Needed: the plate that closes the hollow brow over a vehicle's scanner slot, and from which the scanner hangs. Datum is the scanner's axis.

In front and at the sides the plate meets the inside of a steel band: 37.5 mm ahead, 228.5 mm to either side, front corners of 78.5 mm radius. Behind, it lies on the slot's vee-shaped back wall, to which it must also be joined. That wall's rear face is 58.5 mm back over the middle 58 mm or so, then sweeps back 30 degrees on each side.

The scanner's head, 46 mm across, passes down through the plate. Its bracket fastens on top at ±47 mm across and ±13 mm along. Two deck beams fasten on top too, 100 mm to each side, 6 and 81 mm behind the axis; they hold the brow up. All take M4 threads, and nothing may hang into the scanner's view. The scanner weighs 0.13 kg, and the payload rests on the chassis further back. 300 a year.

With so little weight on it, a flat sheet is enough: 1.52 mm mild steel, laser-cut without a bend, welded to the band and the wall.

The outline follows the band's inside. At the back it runs 3 mm past the wall's rear face, which gives a ledge for a fillet weld on the hidden side, out of the slot.

The scanner's hole is 48 mm, 1 mm clear all round the head. That allows for a bracket slightly out of place and keeps the opening into the brow small.

Eight 4 mm holes take press-in studs that point upward: four for the bracket and two for each beam. Their heads sit flush below, so the slot's ceiling stays smooth and the scanner's view free. All nuts are then reached from above.

The part in FreeCAD (millimetres):

```python
"""Brow floor. The origin lies 326 mm behind the scanner's axis, on the underside; the front points to -y."""

import math
import FreeCAD as App
import Part
from FreeCAD import Vector

SHEET = 1.52
LENGTH = 730
WIDTH = 460
CORNER = 80
IN_X = WIDTH / 2 - SHEET
SLOT_END = -154
VEE_FRONT = -269
VEE_ANGLE = 30
VEE_LAND = 3
VEE_SLOPE = math.tan(math.radians(VEE_ANGLE))
VEE_HALF = IN_X - (SLOT_END - VEE_FRONT) / VEE_SLOPE
SCANNER_Y = -326
SCANNER_HOLE = 48
BRACKET_STUDS = [(x, y) for x in (-47, 47) for y in (-13, 13)]
BEAM_X = 100
BEAM_STUDS = (-320, -245)
UP = Vector(0, 0, 1)
SIDES = (1, -1)


def plan(inset=0.0):
    width, length = WIDTH - 2 * inset, LENGTH - 2 * inset
    plate = Part.makeBox(width, length, SHEET, Vector(-width / 2, -length / 2, 0))
    corners = [e for e in plate.Edges if e.BoundBox.ZLength > SHEET / 2]
    return plate.makeFillet(CORNER - inset, corners)


def vee_line(behind, reach=IN_X):
    """The slot's back wall in plan, so far behind its face."""
    angle = math.radians(VEE_ANGLE)
    knee = (VEE_HALF - behind * math.tan(angle / 2), VEE_FRONT + behind)
    end = (reach - behind * math.sin(angle), SLOT_END + (reach - IN_X) * VEE_SLOPE + behind * math.cos(angle))
    return [(-end[0], end[1]), (-knee[0], knee[1]), knee, end]


def slot_plan():
    points = [(-WIDTH, -LENGTH), (WIDTH, -LENGTH)] + vee_line(SHEET + VEE_LAND, WIDTH)[::-1]
    outline = Part.makePolygon([Vector(x, y, 0) for x, y in points + points[:1]])
    return Part.Face(outline).extrude(UP * SHEET).common(plan(SHEET))


def hole(x, y, radius):
    return Part.makeCylinder(radius, SHEET + 2, Vector(x, y, -1))


BROW_STUDS = [(x, SCANNER_Y + y) for x, y in BRACKET_STUDS] + [(s * BEAM_X, y) for s in SIDES for y in BEAM_STUDS]

floor = slot_plan()
floor = floor.cut(hole(0, SCANNER_Y, SCANNER_HOLE / 2))
for x, y in BROW_STUDS:
    floor = floor.cut(hole(x, y, 4 / 2))

result = floor
Part.show(result)
```
